- An inspector's key turns it 90 degrees to free one end of a padlock's loop.
- Datum: its axis, and z from its inner end. Its outer face is at z 14.6.
- Key: needs a slot of 1.3 x 3.6 mm, 8.3 mm deep.
- The loop's ferrule enters crosswise at z 3.1. Its 3.4 mm head lies 1.6 to 3.0 mm from the axis, with a 2 mm neck beyond. It is held against 100 N, let out after the turn, and stopped at that depth on return.
- Three wafers, 3.2 x 1 mm, slide across at z 8.1, 10.2 and 12.3. Each has a 1.1 mm spring 2.2 mm from the axis.
- Housing: 7.7 mm bore, z 6.2 to 13.2. Two notches 1.1 mm deep in its inner face limit the turn, with walls 2.2 mm off the axis.
- Shell seat before the housing: 9.6 mm bore.
- Key torque 0.5 N·m. Salt air. 200,000 a year.

The inner end is a hollow drum, 9.4 mm across with a 7 mm bore. A slot 2.2 mm wide runs a quarter of the way round it: the neck passes, the 3.4 mm head does not. At the slot's end a 3.8 mm hole lets the head out. A post of 1.5 mm radius on the axis stops the returning ferrule with its neck in line with the slot.

The rest is a 7.5 mm cylinder with the keyway, three cross slots for the wafers and a pocket beside each for its spring.

Two lugs, 4.4 mm wide, run in the housing's notches. At 0.5 N·m each takes about 68 N at 3.65 mm from the axis, on 0.9 mm², or about 76 MPa. Zinc bears that.

Milling all this would cost too much at this volume, so it is die cast. The wafer slots lie along the pull, and slides form drum, hole and keyway. Nickel plating protects it.

CAD program (CadQuery, mm):

```python
"""Key plug. A wafer plug that ends in a drum; a quarter slot in the drum holds the anchored ferrule by its neck."""

from math import radians, tan
import cadquery as cq

DRAFT, SEAT_DRAFT, PLAY = 1, 0.6, 0.1
SPAN = 8
MID_Y = SPAN / 2
ANCHOR_X = 46.8
FERRULE_D = 3.4
PLUG_R = 3.75
PLUG_FACE_X = 58.3
DRUM_X = 43.7
DRUM_L = 6.1
DRUM_R = 4.7
DRUM_BORE_R = 3.5
DRUM_FLOOR = 1
STOP_W, STOP_L = 4.4, 1
KEY_W, KEY_H, KEY_L = 1.3, 3.6, 8.3
WAFERS_X = (51.8, 53.9, 56)
WAFER_T = 1
WAFER_W = 3.2
WAFER_SPRING_X = 2.2
WAFER_POCKET_D = 1.3
WAFER_FLOOR_Y = -1.3
ANCHOR_HEAD_Y = 7
ANCHOR_HEAD_L = 1.4
ANCHOR_NECK_D = 2
POST_R = ANCHOR_HEAD_Y - ANCHOR_HEAD_L - MID_Y - PLAY


def lean(height, angle=SEAT_DRAFT):
    return height * tan(radians(angle))


def drum_hollow():
    depth = DRUM_L - DRUM_FLOOR
    return cq.Workplane("XY").circle(DRUM_BORE_R + lean(depth, DRAFT)).extrude(depth, taper=DRAFT)


def drum_gate():
    """The hole at the end of the drum's slot, through which the ferrule's head leaves."""
    return (
        cq.Workplane("ZY", origin=(-DRUM_BORE_R / 2, 0, 0))
        .center(ANCHOR_X - DRUM_X, 0)
        .circle(FERRULE_D / 2 + 2 * PLAY)
        .extrude(3 * DRUM_R, taper=-SEAT_DRAFT)
    )


def keyway():
    return (
        cq.Workplane("XY", origin=(0, 0, PLUG_FACE_X - DRUM_X))
        .rect(KEY_W + 2 * lean(KEY_L), KEY_H + 2 * lean(KEY_L))
        .extrude(-KEY_L, taper=SEAT_DRAFT)
    )


def spring_pockets():
    width = 2 * WAFER_POCKET_D - WAFER_T
    mid_x = WAFER_SPRING_X + WAFER_POCKET_D / 2 - width / 2
    floors = (
        cq.Sketch()
        .push([(x - DRUM_X, mid_x) for x in WAFERS_X])
        .rect(WAFER_POCKET_D, width)
        .reset()
        .vertices()
        .fillet(0.4)
    )
    return (
        cq.Workplane("ZX", origin=(0, WAFER_FLOOR_Y, 0))
        .placeSketch(floors)
        .extrude(2 * PLUG_R, taper=-SEAT_DRAFT)
    )


length, neck = PLUG_FACE_X - DRUM_X, ANCHOR_NECK_D / 2 + PLAY

plug = cq.Workplane("XY").circle(PLUG_R).extrude(length).faces(">Z").edges().chamfer(0.3)
drum = cq.Workplane("XY").circle(DRUM_R).extrude(DRUM_L)
stop = (
    cq.Workplane("XY", origin=(0, 0, DRUM_L))
    .placeSketch(cq.Sketch().circle(DRUM_R).rect(2 * DRUM_R + 1, STOP_W, mode="i"))
    .extrude(STOP_L)
)
slot = (
    cq.Workplane("ZX", origin=(0, 1, 0))
    .center(ANCHOR_X - DRUM_X, FERRULE_D / 2 + 3 * PLAY - DRUM_R)
    .slot2D(2 * DRUM_R, 2 * neck, 90)
    .extrude(DRUM_R, taper=-SEAT_DRAFT)
)
post = (
    cq.Workplane("XY", origin=(0, 0, DRUM_L - DRUM_FLOOR))
    .circle(POST_R)
    .extrude(DRUM_FLOOR - DRUM_L + POST_R / 2, taper=DRAFT)
)
slots = (
    cq.Workplane("XZ", origin=(0, DRUM_R, 0))
    .pushPoints([(0, x - DRUM_X) for x in WAFERS_X])
    .rect(WAFER_W + 2 * PLAY + 2 * lean(DRUM_R), WAFER_T + 1.5 * PLAY + 2 * lean(DRUM_R))
    .extrude(DRUM_R, taper=SEAT_DRAFT)
)

result = (
    plug.union(drum)
    .union(stop)
    .cut(drum_hollow())
    .cut(drum_gate())
    .cut(keyway())
    .cut(spring_pockets())
    .cut(slot)
    .union(post)
    .cut(slots)
    .cut(slots.mirror("XZ"))
)
```
